This is the outer length of the left front wing of an uncrewed aircraft. Datum: the spar's axis, at the joint with the inner length; y outward.

- Shape: y 0 to 402, chord 267 to 230 mm, 14% thick, leading edge 88 mm ahead of the spar at the joint and 74 at the tip.
- Spar: a 25 mm tube runs right through. The skin must slide on it, since the two grow differently with heat.
- Joint: bonded over an 8 mm lip on the inner length.
- Tip: slides in a recess of the boom's fairing, guided by an 8 mm dowel fixed in the tip, 117 mm behind the spar and 9 below it.
- Wiring: a connector with a 39.1 x 12.5 mm flange must draw out through the tip, 39 mm ahead of the spar.
- Elevator: ends at y 300, hinged at 72% of the chord on a 3 mm rod that goes in from the tip; it swings ±20°.

Lift in a 4.5 g pull-up is about 130 N. 20 a year, -10 to 45 °C, strong sun.

Sintered PA12 gives the hollow section its ribs, hinge and cable ways in one piece, without a mould.

The skin is only 0.8 mm, so it needs support against buckling: three stringers 6 mm deep under the upper skin, and ribs at y 16, 145 and 275. The first rib stands behind the lip of the inner length. Each rib has a collar round a 25.3 mm bore, in which the spar slides.

The tip rib is 3 mm thick, because it passes load to the dowel, which sits in an 18 mm boss. An opening of 41.9 x 15.3 mm beside the spar lets the connector out.

Behind the spar, a rounded cove leaves 0.8 mm round the elevator's nose. A lug at y 30 supports the hinge rod near the elevator's middle, and a boss beyond its outer end carries the rod there. The rod's bore is 3.3 mm and opens at the tip.

The model, in build123d:

```python
"""Left outer canard, drawn in the aircraft's coordinates: x points forward, y outward, z up.

The brief's datum, the spar's axis at the joint, lies at x 522, y 500, z 317.
"""

import math
from functools import cache
from typing import NamedTuple
from build123d import *

class Panel(NamedTuple):
    """A straight-tapered flying surface with a four-digit NACA section."""
    root: tuple  # y, leading edge x and z, chord
    tip: tuple
    thick: float
    camber: float
    incidence: tuple  # at root and tip


class Tube(NamedTuple):
    d: float
    wall: float

    @property
    def bore(self):
        return self.d - 2 * self.wall


class Dsub(NamedTuple):
    """A D-sub shell size of IEC 60807: its lengths along the flange."""
    flange: float
    holes: float
    rear: float
    poles: float  # between the two power contacts


class Servo(NamedTuple):
    length: float
    width: float
    up: float  # case above and below the ears' underside
    down: float
    ears: float  # length over the ears
    holes: tuple  # their pitch along and across
    axis: float  # from the nearer end
    arm: float  # the arm's and the horn's radius
    link: float  # the pushrod, from ball to ball


class Surface(NamedTuple):
    """A hinged control surface, in its panel's coordinates."""
    panel: Panel
    span: tuple
    hinge: float  # share of the chord
    horn: float  # y of the linkage
    pin: tuple  # y of the hinge bore's open and blind end
    servo: Servo
    travel: float


GLUE = 0.15
SLIP = 0.2
SKIN, RIB, TRAIL, COLLAR = 0.8, 1.2, 1.6, 1.6  # skin, rib, trailing edge, wall round a spar
CANARD = Panel((104, 624, 321, 303), (902, 596, 313, 230), 0.14, 0.025, (2.5, 2.5))
CANARD_JOINT = 500
LAP = 8
CANARD_STRINGERS = (6, (0.2, 0.45, 0.56))
END_RIB = 3  # the ribs that take a boom or a dowel
CANARD_SPAR = Tube(25, 1.5)
CANARD_SPAR_X = 522
CANARD_SPAR_Z = 317
DOWEL_D, DOWEL_LENGTH = 8, 30
TIP_TRAVEL = 6
SHELL_A = Dsub(39.1, 33.3, 27.5, 13.8)
FLANGE_WIDTH = 12.5
FLANGE_SEAT = 4
TERMINALS = 14
POCKET_PLAY = 0.7  # a side; the plug floats by 0.5 on its bushes
STANDARD = Servo(40.4, 20, 10, 26.7, 54.5, (49.5, 10), 10.1, 21, 68)  # the standard 40 x 20 servo case
ELEVATOR = Surface(CANARD, (220, 800), 0.72, 262, (CANARD.tip[0], 208), STANDARD, 20)
HINGE_BORE = 3.3
HINGE_GAP = 0.8
END_GAP = 2
KNUCKLE = 7
HINGE_END_PLAY, HINGE_BOSSES = 3.5, (16, 18)  # the panel shrinks onto its steel rod in the cold; the bosses at the bore's open and blind end
HINGE_BUSH, BUSH_ENDS = (6, 6), (-1.6, -1.3)  # across and long; the facing ends of the panel's and the surface's bush, beside the horn
KEEPER, KEEPER_SUNK = (4.2, 9.5), 4.8  # the screw that shuts each hinge bore
BOOM_Y = 925
CANARD_PORT_X = 561
CANARD_DOWEL_X = (425, 405)
LEFT, RIGHT = SIDES = (1, -1)
X, Y, Z = Vector(1, 0, 0), Vector(0, 1, 0), Vector(0, 0, 1)
FAR = 2000
SUBTRACT = Mode.SUBTRACT


def block(x0=-FAR, x1=FAR, y0=-FAR, y1=FAR, z0=-FAR, z1=FAR):
    return Solid.make_box(x1 - x0, y1 - y0, z1 - z0, Plane((x0, y0, z0)))


def pad(length, width, z0, z1):
    return block(-length / 2, length / 2, -width / 2, width / 2, z0, z1)


def rod(a, b, d):
    a, b = Vector(a), Vector(b)
    return Solid.make_cylinder(d / 2, (b - a).length, Plane(a, z_dir=b - a))


def post(d, z0, z1):
    return Solid.make_cylinder(d / 2, z1 - z0, Plane((0, 0, z0)))


def frame(origin, z=Z, x=None):
    """A place whose z runs along z, with its x as near to x as can be."""
    z = Vector(z).normalized()
    x = Vector(x) if x is not None else X if abs(z.X) < 0.9 else Z
    return Plane(origin, x_dir=x - z * x.dot(z), z_dir=z).location


def station(panel, y):
    t = (y - panel.root[0]) / (panel.tip[0] - panel.root[0])
    return [a + (b - a) * t for a, b in zip(panel.root[1:], panel.tip[1:])]


def half_depth(panel, y, f):
    shape = 0.2969 * f ** 0.5 - 0.126 * f - 0.3516 * f ** 2 + 0.2843 * f ** 3 - 0.1036 * f ** 4
    return 5 * panel.thick * station(panel, y)[2] * shape + TRAIL / 2 * f


def foil_point(panel, y, f, side=0, inset=0.0):
    """At the share f of the chord: the camber line (side 0), or the upper (1) or lower (-1) skin."""
    x, z, chord = station(panel, y)
    root, tip = (end[3] * math.tan(math.radians(angle)) for end, angle in zip((panel.root, panel.tip), panel.incidence))
    rise = 4 * chord * panel.camber * f * (1 - f) - f * (root + (tip - root) * (y - panel.root[0]) / (panel.tip[0] - panel.root[0]))
    point = Vector(x - f * chord, y, z + rise + side * half_depth(panel, y, f))
    if not inset:
        return point
    along = (foil_point(panel, y, f + 1e-6, side) - point).normalized()
    return point + Vector(-1.1 * along.Z, 0, along.X) * (side * inset)


def foil(panel, y, inset=0.0):
    """The section at y, or what lies so far inside it (outside, if negative): upper skin, trailing edge and lower skin."""
    def skin(side):
        steps, nose = [0, 0.12, 0.3, 0.52, 0.76, 1], foil_point(panel, y, 0) - X * (1.1 * inset)
        tail = 0.94 if inset > 0 else 1 - inset / station(panel, y)[2]
        at = lambda t: foil_point(panel, y, tail * t * t, side, inset) if t else nose
        return Edge.make_spline([at(t) for t in steps], [Z * (at(0.02).Z - nose.Z) * 50, (at(1) - at(0.999)) * 1000], parameters=steps, scale=False)

    upper, lower = skin(1), skin(-1)
    return Wire([upper, Edge.make_line(upper @ 1, lower @ 1), lower])


def blank(panel, y0, y1, inset=0.0):
    return Solid.make_loft([foil(panel, y0, inset), foil(panel, y1, inset)], ruled=True)


def canard_line(y):
    return Vector(CANARD_SPAR_X, y, CANARD_SPAR_Z)


def rib(panel, y, spars, end=0.86, shut=(), thick=RIB):
    """A rib with a collar for each spar (line, tube) and an oval window in each bay."""
    nose, _, chord = station(panel, y)
    edges = [nose - 0.05 * chord, *(line(y).X + s * (tube.d / 2 + 6) for line, tube in spars for s in (1, -1)), nose - end * chord]
    with BuildPart() as web:
        with BuildSketch(Plane((0, y, 0), x_dir=X, z_dir=-Y)):
            with Locations((nose - chord / 2, station(panel, y)[1])):
                Rectangle(chord + 100, 200)
            for bay, (a, b) in enumerate(zip(edges[::2], edges[1::2])):
                if bay in shut or a - b < 12:
                    continue
                middle = foil_point(panel, y, (nose - (a + b) / 2) / chord)
                shares = [((nose - middle.X + u * (a - b) / 2) / chord, math.sqrt(1 - u * u)) for u in (k / 10 for k in range(-9, 10))]
                high = min((half_depth(panel, y, f) - abs(foil_point(panel, y, f).Z - middle.Z) - 3) / s for f, s in shares)
                with Locations((middle.X, middle.Z)):
                    Ellipse((a - b) / 2, min(high, 0.45 * (a - b)), mode=SUBTRACT)
        extrude(amount=thick / 2, both=True)
        add([rod(line(y - 7), line(y + 7), tube.d + 2 * (SLIP + COLLAR)) for line, tube in spars])
    return web.part


def stringers(panel, y0, y1, sizes):
    high, shares = sizes
    blades = []
    for f in shares:
        a, b = (foil_point(panel, y, f, 1) for y in (y0, y1))
        corners = [a + Vector(u * SKIN / 2, 0, w) for u, w in ((-1, 1), (1, 1), (1, -SKIN - high), (-1, -SKIN - high))]
        blades.append(Solid.extrude(Face(Wire.make_polygon(corners)), b - a))
    return blades


def past_lap(y):
    """Where the first rib stands in the length that begins at y."""
    return y + 2 * LAP


def spar_bore(line, y0, y1, tube):
    return rod(line(y0), line(y1), tube.d + 2 * GLUE)


def dowel_boss(d=DOWEL_D + 4):
    return post(d, -DOWEL_LENGTH / 2 - 2, DOWEL_LENGTH / 2 + 2)


def dowel_hole():
    return post(DOWEL_D + 2 * SLIP, -DOWEL_LENGTH / 2 - 0.2, DOWEL_LENGTH / 2 + 0.2)


def hinge_point(surface, y):
    return foil_point(surface.panel, y, surface.hinge)


def hinge_way(surface):
    return (hinge_point(surface, surface.span[1]) - hinge_point(surface, surface.span[0])).normalized()


def on_hinge(surface, y):
    return frame(hinge_point(surface, y), hinge_way(surface))


def knuckle_place(surface):
    return on_hinge(surface, sum(surface.span) / 2 + 20)


def cove(surface, grow=0.0):
    """The room in which the surface swings."""
    def outline(y):
        c, r = hinge_point(surface, y), half_depth(surface.panel, y, surface.hinge)
        reach, lip = r + HINGE_GAP + grow, 0.45 * r + 1.4 + grow
        high = math.sqrt(reach ** 2 - lip ** 2)
        corners = [c + Vector(u, 0, w) for u, w in ((lip, high), (lip, 40), (-150, 40), (-150, -40), (lip, -40), (lip, -high))]
        return Wire([*(Edge.make_line(a, b) for a, b in zip(corners, corners[1:])), Edge.make_three_point_arc(corners[-1], c + X * reach, corners[0])])

    return Solid.make_loft([outline(surface.span[0] - END_GAP - 1.5 * grow), outline(surface.span[1] + END_GAP + 1.5 * grow)], ruled=True)


def keeper_place(surface):
    """Its z points out of the hinge bore's open end."""
    way = hinge_way(surface) * math.copysign(1, surface.pin[0] - surface.pin[1])
    return frame(hinge_point(surface, surface.pin[0]) - way * KEEPER_SUNK, way)


def bush_places(surface):
    """The panel's and the surface's bush; z points out of each seat."""
    start = on_hinge(surface, surface.span[0])
    return [start * Pos(0, 0, BUSH_ENDS[0]), start * Pos(0, 0, BUSH_ENDS[1]) * Rot(180, 0, 0)]


def bush_seat():
    return post(HINGE_BUSH[0] + 0.2, -HINGE_BUSH[1], 0.2)


def hinge_walls(surface):
    """What stays solid inside a panel round its control surface: the cove's wall and the hinge rod's bearings."""
    y0, y1 = surface.span
    inner, outer = HINGE_BOSSES if surface.pin[1] > y1 else HINGE_BOSSES[::-1]
    return [cove(surface, SKIN), on_hinge(surface, y0) * post(HINGE_BUSH[0] + 4, -inner, 0), on_hinge(surface, y1) * post(KNUCKLE + 1, 0, outer),
            keeper_place(surface) * post(12, -KEEPER[1] - 5, KEEPER_SUNK + 3)]


def knuckle(surface):
    """The lug that bears the hinge rod at mid-span."""
    reach = half_depth(surface.panel, knuckle_place(surface).position.Y, surface.hinge) + HINGE_GAP + SKIN / 2
    return [knuckle_place(surface) * s for s in (post(KNUCKLE, -3, 3), block(0, reach, -2.5, 2.5, -3, 3))]


def hinge_cuts(surface):
    start, end = surface.pin
    past = math.copysign(3, start - end)
    bore = rod(hinge_point(surface, start + past), hinge_point(surface, end - math.copysign(HINGE_END_PLAY, past)), HINGE_BORE)
    return [bore, keeper_place(surface) * post(8.6, 0, KEEPER_SUNK + 3), bush_places(surface)[0] * bush_seat()]


CANARD_CONNECTOR = frame((CANARD_PORT_X, CANARD.tip[0] + TIP_TRAVEL - FLANGE_SEAT, 314.5), Y)
CANARD_DOWELS = [frame((CANARD_DOWEL_X[0], CANARD.root[0], 319), Y), frame((CANARD_DOWEL_X[1], CANARD.tip[0], 308), Y)]
CANARD_SPARS = [(canard_line, CANARD_SPAR)]


@cache
def make_outer_canard(side=LEFT):
    if side == RIGHT:
        return mirror(make_outer_canard(), Plane.XZ)
    tip = CANARD.tip[0]
    ribs = [*(rib(CANARD, y, CANARD_SPARS, 0.64) for y in (past_lap(CANARD_JOINT), 645, 775)), rib(CANARD, tip - END_RIB / 2, CANARD_SPARS, shut=(0, 1), thick=END_RIB),
            *stringers(CANARD, CANARD_JOINT + LAP + 1, tip - 1, CANARD_STRINGERS)]
    socket_way = CANARD_CONNECTOR * pad(SHELL_A.flange + 4 * POCKET_PLAY, FLANGE_WIDTH + 4 * POCKET_PLAY, -TERMINALS, 0)
    bores = [spar_bore(canard_line, 0, BOOM_Y, CANARD_SPAR), CANARD_DOWELS[1] * dowel_hole(), socket_way]
    with BuildPart() as room:
        add(blank(CANARD, CANARD_JOINT - 1, tip + 1, SKIN))
        add([*ribs, CANARD_DOWELS[1] * dowel_boss(18), *hinge_walls(ELEVATOR)], mode=SUBTRACT)
    with BuildPart() as canard:
        add(blank(CANARD, CANARD_JOINT, tip))
        add(cove(ELEVATOR), mode=SUBTRACT)
        add(knuckle(ELEVATOR))
        add([room.part, *bores, *hinge_cuts(ELEVATOR)], mode=SUBTRACT)
    return canard.part


result = make_outer_canard()
```
